This frame carries the spring drive of a switch inside a steel box. Datum: the handle's axis, x toward the cover, y toward the load end, depths from the handle wall's inner face.

Fixings: M5 screws into the back wall (x -88.5) at y 6 and 76, depth 62.5; 4 mm rivets to the handle wall at x 68, y 12 and 67.

It lies between the driver (4.8 mm thick, underside 15.5 deep) and the cam (23.1 deep). It holds a 16 mm sleeve on the axis and 10 mm posts at (-33.1, 101.8) and (-62, -40). A 10 mm cam pin crosses it at radius 36, from 172 to 58 degrees.

A 4.8 x 8 mm bolt needs guiding at x 47, y -16, depth 40.5; its tooth crosses the frame at x -60.5 to -39. The driver stops against 16 mm at (0, -37.5), the crank at x 47, y -26 and -6, depth 52.5.

Loads: 450 N between sleeve and first post; 18.5 Nm on the driver's stop. 3,000 yearly.

Every pivot and stop has to keep its place relative to the handle's axis, so I cut them all in one plate. It is 3.04 mm S355, laser cut, bent on the brake and zinc plated.

The flat shelf fits between driver and cam. The spring pushes sleeve and post apart, and that 450 N stays within the shelf as tension and bending. A curved slot, 10.6 mm wide, lets the cam pin through and ends its travel.

Two legs, 20 mm wide, turn down to the back wall, and a stepped foot reaches the handle wall for the rivets. One 20 mm tab has two uses: its slot guides the bolt, and its edges stop the crank.

The driver's stop is a tab 16 mm wide, turned up from the shelf and loaded along its width. 18.5 Nm at 37.5 mm is 490 N. With a 6.3 mm lever, the root of the upright part sees about 24 MPa in bending. The flat neck between it and the shelf sees more: the 490 N acts 7.9 mm above the neck's middle and twists it with 3.9 Nm. On 16 x 3.04 mm that is about 90 MPa in shear, and S355 yields at about 205 MPa, so the tab holds.

CAD program (CadQuery, mm):

```python
"""Frame, about the handle's axis; z runs from the shelf's underside, 22.5 deep, toward the handle wall.

The places among the constants count from the box's back, line end and middle.
"""

from math import cos, degrees, radians, sin
import cadquery as cq

SHEET = 1.52
PLATE = 3.04
BAR = 4.76
PLAY = 0.3
RIVET_HOLE = 4.2
CLEAR = {4: 4.5, 5: 5.5}
TOP = 125
AXIS_X = 90
AXIS_Y = 102
SWING = 72
FLIGHT = 42
DEAD_CENTRE = 108
WIND_UP = 64
CAM_SWING = SWING + FLIGHT
CAM_OFF = DEAD_CENTRE + WIND_UP
PIN_R = 36
POST_R = 107
STOP_WIDTH = 16
PIN = 10
SLEEVE = 16
SHELF_Z = 101
BOLT_Z = 83
CRANK_Z = 71
FRAME_RIVETS = [(158, 114), (158, 169)]
FRAME_TABS, FRAME_SCREW_Z, TAB = (108, 178), 61, 20
RETURN_LENGTH = 28
BOLT_Y, BOLT_HEIGHT, BOLT_TRAVEL, BOLT_GUIDE, TOOTH_X = 86, 8, 7.5, 137, 43.5
HOOK_X = 28
HOOK_Y = 62


def about_axis(radius, angle):
    return radius * cos(radians(angle)), radius * sin(radians(angle))


def bent(plane, path, width, thickness=PLATE):
    """Strip bent along a centre line, one thickness inside."""
    path = [cq.Vector(*point) for point in path]
    lefts = [cq.Vector(a.y - b.y, b.x - a.x, 0).normalized() for a, b in zip(path, path[1:])]
    mitres = [(a + b) * (thickness / 2 / (1 + a.dot(b))) for a, b in zip(lefts[:1] + lefts, lefts + lefts[-1:])]
    points = [p + m for p, m in zip(path, mitres)] + [p - m for p, m in zip(path, mitres)][::-1]
    strip = (
        cq.Workplane(plane)
        .workplane(offset=-width / 2)
        .polyline([(p.x, p.y) for p in points])
        .close()
        .extrude(width)
    )
    for corner, mitre, before, after in zip(path[1:], mitres[1:], lefts, lefts[1:]):
        inward = mitre if before.cross(after).z > 0 else mitre * -1
        for point, radius in ((corner - inward, 2 * thickness), (corner + inward, thickness)):
            place = plane.toWorldCoords((point.x, point.y)).toTuple()
            strip = strip.edges(cq.selectors.NearestToPointSelector(place)).fillet(radius)
    return strip


def across(y):
    """Upright plane across the frame, at a distance y from the box's line end."""
    return cq.Plane.named("XZ", origin=(0, y - AXIS_Y, 0))


def tooth_way(play):
    """Where the cover bolt's tooth runs, about the handle's axis."""
    start, end = RETURN_LENGTH - 3, TOOTH_X + BOLT_TRAVEL + 1
    return (
        cq.Workplane("XY", origin=((start + end) / 2 - AXIS_X, BOLT_Y - AXIS_Y, 0))
        .rect(end - start, BAR + 2 * play)
        .extrude(PLATE)
    )


def pin_track(angle):
    """Curved slot whose ends let the cam pin run through the angle from OFF."""
    short = degrees(PLAY / PIN_R)
    first, last = CAM_OFF - angle + short, CAM_OFF - short
    inner, outer = PIN_R - PIN / 2 - PLAY, PIN_R + PIN / 2 + PLAY
    return (
        cq.Workplane("XY")
        .moveTo(*about_axis(inner, first))
        .threePointArc(about_axis(inner, (first + last) / 2), about_axis(inner, last))
        .tangentArcPoint(about_axis(outer, last), relative=False)
        .threePointArc(about_axis(outer, (first + last) / 2), about_axis(outer, first))
        .tangentArcPoint(about_axis(inner, first), relative=False)
        .close()
        .extrude(PLATE)
    )


middle, back, foot = PLATE / 2, SHEET - AXIS_X, TOP - SHEET - SHELF_Z
guide, web = BOLT_GUIDE - AXIS_X + middle, 53

frame = (
    cq.Workplane("XY")
    .polyline([(back + 8, -55), (-48, -55), (-26, -30), (40, -30), (40, 82), (-10, 116), (-52, 116), (back + 8, 90)])
    .close()
    .extrude(PLATE)
    .edges("|Z")
    .fillet(3)
)
for y in FRAME_TABS:
    frame = frame.union(
        bent(across(y), [(back + 12, middle), (back + middle, middle), (back + middle, FRAME_SCREW_Z - SHELF_Z - 8)], TAB)
    )
# One tab guides the cover bolt and stops the crank, the other stops the driver
frame = frame.union(bent(across(BOLT_Y), [(36, middle), (guide, middle), (guide, CRANK_Z - SHELF_Z - 2)], TAB))
frame = frame.union(
    bent(cq.Plane.named("YZ"), [(-26, middle), (-PIN_R - middle, middle), (-PIN_R - middle, 16)], STOP_WIDTH)
)
frame = frame.union(
    bent(across(AXIS_Y + 46), [(36, middle), (web, middle), (web, foot - middle), (70, foot - middle)], 64)
)
frame = frame.union(
    cq.Workplane("XY", origin=(70, 42, foot)).rect(16, 78).extrude(-PLATE).edges("|Z").fillet(2)
)

rivet_holes = (
    cq.Workplane("XY", origin=(0, 0, foot))
    .pushPoints([(x - AXIS_X, y - AXIS_Y) for x, y in FRAME_RIVETS])
    .circle(RIVET_HOLE / 2)
    .extrude(-PLATE)
)
screw_holes = (
    cq.Workplane("YZ", origin=(back, 0, 0))
    .pushPoints([(y - AXIS_Y, FRAME_SCREW_Z - SHELF_Z) for y in FRAME_TABS])
    .circle(CLEAR[5] / 2)
    .extrude(PLATE)
)
bolt_slot = cq.Workplane("YZ", origin=(guide, BOLT_Y - AXIS_Y, BOLT_Z - SHELF_Z)).box(
    BAR + 2 * PLAY, BOLT_HEIGHT + 2 * PLAY, 2 * BAR
)
sleeve_hole = cq.Workplane("XY").circle(SLEEVE / 2).extrude(PLATE)
pin_holes = (
    cq.Workplane("XY")
    .pushPoints([about_axis(POST_R, DEAD_CENTRE), (HOOK_X - AXIS_X, HOOK_Y - AXIS_Y)])
    .circle((PIN + 0.1) / 2)
    .extrude(PLATE)
)

result = (
    frame.cut(rivet_holes)
    .cut(screw_holes)
    .cut(bolt_slot)
    .cut(sleeve_hole)
    .cut(pin_holes)
    .cut(tooth_way(PLAY))
    .cut(pin_track(CAM_SWING))
)
```
